Please design the driven gear on the input of a robot's forearm reducer. Its pinion has 32 teeth, module 1.25, 20°, and lies 50 mm away; the ratio must be 1.5.

The gear sits on a hollow 42 mm shaft. From the shaft's free end, z = 0, there are 21 mm to a shoulder. A key 5 mm wide stands 2 mm proud from z = 1 to 20. The pinion's teeth cover z = 0 to 12. The gear runs in grease inside a bore of 66 mm, whose floor is 1 mm beyond the shaft's end.

The reducer's 50:1 brings the joint's 170 N m peak down to 3.4 N m here, at up to 3,420 rpm and in both directions. The gear may not creep along the shaft. 500 a year.

A ratio of 1.5 at 50 mm centres means 48 teeth on a 60 mm pitch circle. The tips are at 62.5 mm, which leaves 1.75 mm to the wall of the bore.

The load is light: 3.4 N m at 30 mm is 113 N, or about 20 MPa at the tooth root over a face 11 mm wide. Speed and constant reversing ask for hard flanks, so I use 16MnCr5, hobbed, case hardened and ground. The face is a millimetre narrower than the pinion's. Each tooth is thinned by 0.06 mm for backlash.

The hub fills the 21 mm up to the shoulder. At 56 mm it is just under the root circle of 56.9, so the hob can run out over it. The keyway is broached right through and leaves 5 mm of rim under the teeth. An M4 set screw in the hub, at z = 16.5, bears on the key and stops the gear from creeping.

The part in FreeCAD (millimetres):

```python
"""J4 wheel."""

import math
import FreeCAD as App
import Part
from FreeCAD import Vector

LEAD_IN = 0.5


def polar(r, angle):
    return Vector(r * math.cos(math.radians(angle)), r * math.sin(math.radians(angle)), 0)


KEY_RISE = 0.4  # how far a key stands out of its shaft, in key widths
MODULE = 1.25
TEETH = 48
TEETH_WIDTH = 11
BACKLASH = 0.05  # off each gear's teeth, in modules
TIP_D = MODULE * (TEETH + 2)


def key_top(shaft, key):
    return shaft / 2 + KEY_RISE * key


J4_SHAFT = 42
J4_KEY = 5
SET_SCREW = 4
SET_SCREW_Z = 16.5
HUB_D = 56
LENGTH = 21
KEYWAY_TO = key_top(J4_SHAFT, J4_KEY) + 0.3


def turn():
    """The blank, with a lead-in on each edge that stands out."""
    tip, hub, bore = TIP_D / 2, HUB_D / 2, J4_SHAFT / 2
    corners = [
        (tip - LEAD_IN, 0), (tip, LEAD_IN),
        (tip, TEETH_WIDTH - LEAD_IN), (tip - LEAD_IN, TEETH_WIDTH),
        (hub, TEETH_WIDTH), (hub, LENGTH - LEAD_IN), (hub - LEAD_IN, LENGTH),
        (bore + LEAD_IN, LENGTH), (bore, LENGTH - LEAD_IN),
        (bore, LEAD_IN), (bore + LEAD_IN, 0),
    ]
    points = [Vector(r, 0, z) for r, z in corners]
    profile = Part.Face(Part.makePolygon(points + points[:1]))
    # Start in a tooth gap, so that the seam does not split a tooth
    profile.rotate(Vector(0, 0, 0), Vector(0, 0, 1), 180 / TEETH)
    return profile.revolve(Vector(0, 0, 0), Vector(0, 0, 1), 360)


def flank(module, teeth, backlash):
    """Points (radius, half the tooth's angle in degrees) of a 20 degree involute, from root to tip."""
    pitch, involute = module * teeth / 2, lambda a: math.tan(a) - a
    base = pitch * math.cos(math.radians(20))
    half = (math.pi / 2 - backlash) / teeth + involute(math.radians(20))
    return [(r, math.degrees(half - involute(math.acos(min(base / r, 1)))))
            for r in (pitch + module * k for k in (-1.25, -0.7, -0.2, 0.4, 1))]


def spline(points):
    curve = Part.BSplineCurve()
    curve.interpolate(points)
    return curve.toShape()


def hob():
    """The gaps between the teeth."""
    side = [polar(r, a - 180 / TEETH) for r, a in flank(MODULE, TEETH, BACKLASH)]
    other, out = [Vector(p.x, -p.y, 0) for p in side], Vector(TIP_D / 2 + 1, 0, 0)
    wire = Part.Wire([
        spline(side),
        Part.makeLine(side[-1], out),
        Part.makeLine(out, other[-1]),
        spline(other[::-1]),
        Part.makeLine(other[0], side[0]),
    ])
    gap = Part.Face(wire).extrude(Vector(0, 0, TEETH_WIDTH + 2))
    gap.translate(Vector(0, 0, -1))
    return [gap.rotated(Vector(0, 0, 0), Vector(0, 0, 1), (k + 0.5) * 360 / TEETH) for k in range(TEETH)]


def set_screw_hole():
    start, end = HUB_D / 2 + 1, J4_SHAFT / 2 - 1.5
    return Part.makeCylinder(SET_SCREW / 2, start - end, Vector(end, 0, SET_SCREW_Z), Vector(1, 0, 0))


def broach():
    return Part.makeBox(KEYWAY_TO, J4_KEY, LENGTH + 2, Vector(0, -J4_KEY / 2, -1))


wheel = turn()
wheel = wheel.cut(hob())
wheel = wheel.cut(broach())
wheel = wheel.cut(set_screw_hole())

result = wheel
Part.show(result)
```
